This housing carries a phone clamp's turning drive and tilts between two cheeks, 43.5 mm apart. From the tilt axis, the yoke's floor leaves a swing radius of 21.6 mm in the middle 28 mm of the width and 19.3 mm beside it. Inside stands a gear motor of 12 × 10 mm, 21 mm tall, its top 11 mm above the tilt axis and its shaft 9.75 mm in front of the vertical pan axis. On the pan axis a 6 mm bush, its flange resting 1.5 mm below the tilt axis, takes 15 N sideways. The left pivot is a 5 mm steel pin, pressed in. On the right an M4 screw pulls a nut with 280 N, against a 14 mm rubber washer and a sleeve with crossed 2 mm dogs, 8 mm across. Phone and clamp load the tilt with 0.37 N m. A lead's 4.1 mm plug enters from below, into a 6 × 3.4 × 7 mm socket on the motor's wires; behind it a grommet with a 5 mm barb snaps into the floor, 2.8 mm thick there. A lid closes the top. 100,000 a year, dropped from 1 m.

The swing room shapes the box. Its side wings are 18 mm deep and 16 mm below the axis, so their corners swing at √(9² + 16²) = 18.4 mm, inside 19.3 mm. Only the middle goes deeper: a ridge behind, swinging at 21.1 mm, and a bulge in front that holds the motor upright. The bulge's floor is higher and slopes, to clear the yoke.

It is moulded in ABS with 1.4 mm walls and a 0.7 mm radius round the floor. A slide on each side forms a 16 mm trunnion with its bore. The left one takes the pin 6 mm deep, as far as a rib; the bore grips it over 3.5 mm, and the last 2.2 mm cross an open pocket. The right one has a 0.4 mm recess for the rubber, slots for the dogs, and a pocket that traps the nut against its inner face. Neither pivot reaches the pan axis, so the spindle passes between them.

Ledges carry the motor, a boss holds the bush, and four towers take the lid's screws from below. A 4.3 mm hole in the floor passes the plug.

The part in FreeCAD (millimetres):

```python
"""Motor housing."""

import FreeCAD as App
import Part
from FreeCAD import Vector
from math import cos, degrees, radians, sqrt, tan

DRAFT = 0.6  # degrees, on moulded walls
SCREW_HOLE = 2.3
SCREW_WELL = 4.2  # room for its head
LEAD_HOLE = 4.3
GROMMET_L = 2.8
GROMMET_BARB_D = 5
GROMMET_NOSE = 1
PLUG_H = 5
PLUG_IN = 2.95
MOTOR_SOCKET_W, MOTOR_SOCKET_D, MOTOR_SOCKET_L = 6, 3.4, 7
YOKE_W = 56
PIVOT_D, PIVOT_L, PIVOT_SET = 5, 12, 0.8
LOCK_D = 8
DOG_W = 2
DOG_L = 2.5
DOG_PLAY = 0.05
BOLT_D = 4
M4_AF = 7
M4_NUT = 3.2
FRICTION_D = 14
FRICTION_SINK = 0.4
BOX_W, BOX_D, BOX_BOTTOM, BOX_RIM, BOX_WALL = 39, 18, -16, 15.4, 1.4
BOX_FLOOR = BOX_BOTTOM + BOX_WALL
BOX_FILLET = 0.7  # inside, round the floor and all that stands on it
BREAST_Y, BREAST_W, RIDGE_BACK, RIDGE_W = -12.6, 19.5, 13.8, 10
BULGE_Y, BULGE_W, BULGE_BOTTOM, BULGE_SLOPE, BULGE_RIM = -16.5, 17, -11, 22, 13.2
TRUNNION_D, TRUNNION_X, TRUNNION_PAD_X = 16, 21.2, 17.35
BOX_SCREWS = [(x, y) for x in (-10.8, 10.8) for y in (-5.2, 5.2)]
BOX_LEAD_AT = (0, 9)
NUT_X = TRUNNION_PAD_X - M4_NUT
FRICTION_X = TRUNNION_X - FRICTION_SINK
PIVOT_END = YOKE_W / 2 - PIVOT_SET - PIVOT_L
MOTOR_SOCKET_Z = BOX_BOTTOM + GROMMET_L + GROMMET_NOSE + PLUG_H - PLUG_IN  # its mouth: the grommet backs the plug
MODULE = 0.5
PINION_TEETH = 14
WHEEL_TEETH = 25
MOTOR_Y, MOTOR_Z = -MODULE * (PINION_TEETH + WHEEL_TEETH) / 2, 11
MOTOR_W = 12
MOTOR_T = 10
MOTOR_GEARS = 9
MOTOR_CAN = 12
CRADLE_PLAY = 0.15
BUSH_Z = -1.5
BUSH_OD = 6


def turns(corners):
    """Each corner (x, y, radius) as a point, the directions into and out of it, and its radius."""
    points = [Vector(x, y, 0) for x, y, r in corners]
    ways = [(q - p).normalize() for p, q in zip(points, points[1:] + points[:1])]
    return list(zip(points, ways[-1:] + ways[:-1], ways, [r for x, y, r in corners]))


def shrunk(corners, amount):
    """Moves the sides of a counterclockwise outline inward; round corners keep their centres."""
    moved = []
    for p, a, b, r in turns(corners):
        turn = a.cross(b).z
        q = p + (b - a) * (amount / turn)
        if r:
            r = r - amount if turn > 0 else r + amount
        moved.append((q.x, q.y, r))
    return moved


def outline(corners, z):
    """The edges of a polygon; radii round its corners in turn."""
    bends = []
    for p, a, b, r in turns(corners):
        p = p + Vector(0, 0, z)
        half = a.getAngle(b) / 2
        reach = r * tan(half)
        middle = p + (b - a).normalize() * (r / cos(half) - r)
        bends.append((p - a * reach, middle, p + b * reach, r))
    edges = []
    for (start, middle, end, r), following in zip(bends, bends[1:] + bends[:1]):
        if r:
            edges.append(Part.Arc(start, middle, end).toShape())
        edges.append(Part.LineSegment(end, following[0]).toShape())
    return edges


def drafted(corners, z, end, angle=DRAFT):
    """Extrudes an outline from z to end with draft: the material narrows away from the outline."""
    near = outline(corners, z)
    far = outline(shrunk(corners, abs(end - z) * tan(radians(angle))), end)
    faces = [Part.Face(Part.Wire(near)), Part.Face(Part.Wire(far))]
    for e, f in zip(near, far):
        p, q = e.valueAt(e.FirstParameter), f.valueAt(f.FirstParameter)
        if isinstance(e.Curve, Part.Circle):
            sweep = degrees(e.LastParameter - e.FirstParameter)
            faces.append(Part.LineSegment(p, q).toShape().revolve(e.Curve.Center, e.Curve.Axis, sweep))
        else:
            faces.append(Part.Face(Part.makePolygon([p, e.valueAt(e.LastParameter), f.valueAt(f.LastParameter), q, p])))
    return Part.Solid(Part.Shell(faces))


def drafted_disc(d, place, z, end, angle=DRAFT):
    """A round boss or hole with draft."""
    h = abs(end - z)
    return Part.makeCone(d / 2, d / 2 - h * tan(radians(angle)), h, Vector(*place, z), Vector(0, 0, 1 if end > z else -1))


def edges_at(shape, z):
    return [e for e in shape.Edges if abs(e.CenterOfMass.z - z) < 1e-4]


def pocket(room):
    """The room of a drafted pocket, with the edges of its floor rounded."""
    return room.makeFillet(BOX_FILLET, edges_at(room, BOX_FLOOR))


def rooted(rib):
    """A rib or boss that meets the floor with a radius; a plate under the root lies in that floor."""
    plate = Part.makeBox(2 * BOX_W, 2 * BOX_W, BOX_FILLET / 2, Vector(-BOX_W, -BOX_W, BOX_FLOOR - BOX_FILLET / 2))
    part = rib.fuse(plate)
    return part.makeFillet(BOX_FILLET, [e for e in edges_at(part, BOX_FLOOR) if e.Length < BOX_W])


def slab(u0, u1, v0, v1, r=0):
    """A rectangle between limits, with round corners."""
    u0, u1 = sorted((u0, u1))
    v0, v1 = sorted((v0, v1))
    return [(u0, v0, r), (u1, v0, r), (u1, v1, r), (u0, v1, r)]


def across(points):
    """A prism along x, wider than the box, from points in y and z."""
    profile = Part.makePolygon([Vector(-BOX_W, y, z) for y, z in [*points, points[0]]])
    return Part.Face(profile).extrude(Vector(2 * BOX_W, 0, 0))


def box_plan():
    """Two wings, a ridge behind and a breast in front, with the motor's bulge."""
    w, d = BOX_W / 2, BOX_D / 2
    half = [
        (BULGE_W / 2, BULGE_Y, 1.9),
        (BREAST_W / 2, BREAST_Y, 0),
        (BREAST_W / 2 + 2.6, -d - 0.5, 3),
        (w, -d, 2.5),
        (w, d, 2.5),
        (RIDGE_W / 2 + 4, d + 0.5, 3),
        (RIDGE_W / 2, RIDGE_BACK, 4),
    ]
    return half + [(-x, y, r) for x, y, r in half[::-1]]


def over_rim():
    """All that lies over the housing's rim, which drops at the bulge."""
    drop = BOX_RIM - BULGE_RIM
    return across([(BULGE_Y - 1, BULGE_RIM - 1), (BULGE_Y + drop, BOX_RIM), (BOX_W, BOX_RIM), (BOX_W, BOX_W), (BULGE_Y - 5, BOX_W)])


def box_body(inset=0):
    body = drafted(shrunk(box_plan(), inset), BOX_RIM, BOX_BOTTOM + inset)
    # the room under the bulge, between its sloping floor and the drafted breast
    slope, lean = tan(radians(BULGE_SLOPE)), tan(radians(DRAFT))
    low, breast, front = BOX_BOTTOM - 1, BREAST_Y + inset + 0.25, BULGE_BOTTOM + inset
    top = (front - slope * (breast + lean * low - BULGE_Y)) / (1 - slope * lean)
    under = [(breast, low), (breast - lean * (top - low), top), (-BOX_W, front + slope * (BOX_W + BULGE_Y)), (-BOX_W, low)]
    return body.cut(across(under)).removeSplitter()


def box_ribs():
    """Screw towers, the bosses of the lower bearing and the grommet, the seats of motor and socket, the nut's pocket and the pivot pin's stop"""
    motor_end, cradle = MOTOR_Z - MOTOR_GEARS - MOTOR_CAN, MOTOR_Y + MOTOR_T / 2 + CRADLE_PLAY
    lead_x, lead_y = BOX_LEAD_AT
    socket_x, socket_y, socket_top = MOTOR_SOCKET_W / 2 + 0.15, MOTOR_SOCKET_D / 2 + 0.15, MOTOR_SOCKET_Z + MOTOR_SOCKET_L - 2
    rim, nut_room = M4_AF / 2 + 1, M4_AF / 2 + 0.15
    barb = GROMMET_BARB_D / 2 + 0.03
    grommet_top = BOX_BOTTOM + GROMMET_L

    ribs = rooted(drafted(slab(lead_x - socket_x - 1, lead_x + socket_x + 1, lead_y - socket_y - 1, BOX_D), socket_top, BOX_FLOOR, -DRAFT))
    ribs = ribs.cut(drafted(slab(lead_x - socket_x, lead_x + socket_x, lead_y - socket_y, lead_y + socket_y), socket_top, MOTOR_SOCKET_Z))
    ribs = ribs.cut(drafted(slab(lead_x - barb, lead_x + barb, 0, BOX_W), grommet_top, grommet_top + socket_top - BOX_FLOOR, -DRAFT))
    for place in BOX_SCREWS:
        ribs = ribs.fuse(rooted(drafted_disc(SCREW_WELL + 2.2, place, 0, BOX_FLOOR, -DRAFT))).removeSplitter()
    ribs = ribs.fuse(rooted(drafted_disc(BUSH_OD + 2.6, (0, 0), BUSH_Z, BOX_FLOOR, -DRAFT))).removeSplitter()
    for s, stop, r in ((-1, PIVOT_END - 0.05, BOX_FILLET + 0.3), (1, NUT_X - 0.1, 0)):
        x = s * (MOTOR_W / 2 + CRADLE_PLAY)
        corner = [
            (x, cradle - 2, 0),
            (x, cradle, 0),
            (x - s * 1.2, cradle, 0),
            (x - s * 1.2, cradle + 1, 0),
            (x + s * 2, cradle + 1, 0),
            (x + s * 2, cradle - 2, 0),
        ][::-s]  # counterclockwise on both sides
        for rib in (
            drafted(slab(x, x + s * 6, cradle - 8.55, cradle - 7.45), MOTOR_Z - 2, BOX_BOTTOM - 2, -DRAFT),
            rooted(drafted(corner, MOTOR_Z - 2, BOX_FLOOR, -DRAFT)),
            drafted(slab(s * 3, s * BULGE_W, BULGE_Y, MOTOR_Y - 1.6), motor_end, BOX_BOTTOM, -DRAFT),
            rooted(drafted(slab(s * (stop - 1.1), s * BOX_W / 2, -nut_room - 1.1, nut_room + 1.1), rim, BOX_FLOOR, -DRAFT)),
        ):
            ribs = ribs.fuse(rib).removeSplitter()
        ribs = ribs.cut(pocket(drafted(slab(s * stop, s * (TRUNNION_PAD_X + 0.08), -nut_room, nut_room, r), rim, BOX_FLOOR)))
    nut_low = -M4_AF / sqrt(3) - 0.05
    ribs = ribs.fuse(drafted(slab(NUT_X - 0.5, BOX_W, -0.5, 0.5), nut_low, nut_low + BOX_BOTTOM, -DRAFT)).removeSplitter()
    return ribs.common(box_body(BOX_WALL / 2)).removeSplitter()


wall = BOX_W / 2 - BOX_WALL + 0.4
along_x = Vector(1, 0, 0)

part = box_body()
part = part.makeFillet(0.6, edges_at(part, BOX_BOTTOM))
for s in (-1, 1):
    part = part.fuse(Part.makeCylinder(TRUNNION_D / 2, TRUNNION_X - wall, Vector(s * wall, 0, 0), Vector(s, 0, 0)))
part = part.removeSplitter()
room = box_body(BOX_WALL)
part = part.cut(room.makeFillet(BOX_FILLET, edges_at(room, BOX_FLOOR)))
part = part.fuse(box_ribs()).removeSplitter()
part = part.cut(over_rim())

part = part.cut(Part.makeCylinder((BUSH_OD - 0.06) / 2, 3, Vector(0, 0, BUSH_Z - 3)))
part = part.cut(pocket(drafted_disc(BUSH_OD - 0.1, (0, 0), BUSH_Z - 3, BOX_FLOOR)))
for place in BOX_SCREWS:
    part = part.cut(drafted_disc(SCREW_WELL + 0.2, place, BOX_BOTTOM, -BOX_WALL))
    part = part.cut(Part.makeCylinder(SCREW_HOLE / 2, 2, Vector(*place, -2)))
part = part.cut(Part.makeCylinder(LEAD_HOLE / 2, GROMMET_L, Vector(*BOX_LEAD_AT, BOX_BOTTOM)))
bolt_end = NUT_X - 1.5
part = part.cut(Part.makeCylinder((BOLT_D + 0.4) / 2, TRUNNION_X - bolt_end, Vector(bolt_end, 0, 0), along_x))

# on the right, the rubber washer's recess and the slots for the lock sleeve's dogs; on the left, the pivot pin's seat
part = part.cut(Part.makeCylinder((FRICTION_D + 0.2) / 2, FRICTION_SINK, Vector(FRICTION_X, 0, 0), along_x))
dog_d, dog_w, dog_x = LOCK_D + 0.1, DOG_W + 2 * DOG_PLAY, FRICTION_X - DOG_L
dogs = Part.makeBox(DOG_L, dog_d + 1, dog_w, Vector(dog_x, -(dog_d + 1) / 2, -dog_w / 2))
dogs = dogs.fuse(Part.makeBox(DOG_L, dog_w, dog_d + 1, Vector(dog_x, -dog_w / 2, -(dog_d + 1) / 2)))
dogs = dogs.common(Part.makeCylinder(dog_d / 2, DOG_L, Vector(dog_x, 0, 0), along_x)).removeSplitter()
part = part.cut(dogs)
part = part.cut(Part.makeCylinder((PIVOT_D - 0.04) / 2, TRUNNION_X - PIVOT_END, Vector(-TRUNNION_X, 0, 0), along_x))
part = part.cut(Part.makeCone((PIVOT_D + 0.6) / 2, (PIVOT_D + 0.6) / 2 - 0.5, 0.5, Vector(-TRUNNION_X, 0, 0), along_x))

result = part.removeSplitter()
Part.show(result)
```
